A ball screw's fixed bearing pair sits in a bored housing and needs something to keep it there.

All sizes are about the screw's axis. The outer rings measure 32 mm. The pair is 18 mm wide and is meant to stand 0.2 mm out of the housing's face, but its seat is drawn 18 mm deep. The inner rings, up to 21 mm across, turn, and so does the 20 mm screw that passes through. The face is 72 by 60 mm and has four M4 threads on a 29 mm square.

The motor can pull the screw outward with a peak of 1,074 N, and the bearings may not shift at all when the thrust reverses. It runs in a covered, greased space on a food machine. Make 150 a year.

The outer rings must be clamped, not just caught, or they would shift at each reversal. A flat ring does this if the bearings stand 0.2 mm proud: it lands on them first, and the screws pull it tight across the gap.

In the 18 mm seat they don't. An 18 mm pair pushed home there ends flush, so the ring lands on the housing too and only catches the bearings. The housing's designer is therefore asked to bore the seat 0.2 mm shallower than the pair measures: 17.8 mm deep for a full 18 mm. The ring can then stay flat, but it clamps only in a housing bored that way.

It is laser-cut from 3 mm 304, tumbled and passivated. With no bends or machining, a cut blank is the finished part, and stainless won't rust in a food machine.

The bore is 27 mm. It bears on the outer 2.5 mm of the 32 mm rings, and stays 3 mm clear of the inner rings and 3.5 mm clear of the screw.

The outside is 54 mm, which leaves at least 3 mm to the housing's edges and about 4 mm of metal outside the 4.5 mm screw holes. At peak pull each of the four screws carries 1,074 / 4 = 269 N on top of its clamping force, which M4 takes easily.

CAD program (CadQuery, mm):

```python
"""X retainer."""

import cadquery as cq

CLEARANCE = {3: 3.4, 4: 4.5, 5: 5.5, 6: 6.6, 8: 9}
BEARING = (15, 32, 18)  # bore, outside, width of the pair
RETAINER = (50, 3)
RETAINER_HOLES = 29

ring = (
    cq.Workplane("XY")
    .circle((RETAINER[0] + 4) / 2)
    .circle((BEARING[1] - 5) / 2)
    .extrude(RETAINER[1])
    .cut(
        cq.Workplane("XY")
        .rarray(RETAINER_HOLES, RETAINER_HOLES, 2, 2)
        .circle(CLEARANCE[4] / 2)
        .extrude(RETAINER[1])
    )
)

result = ring
```
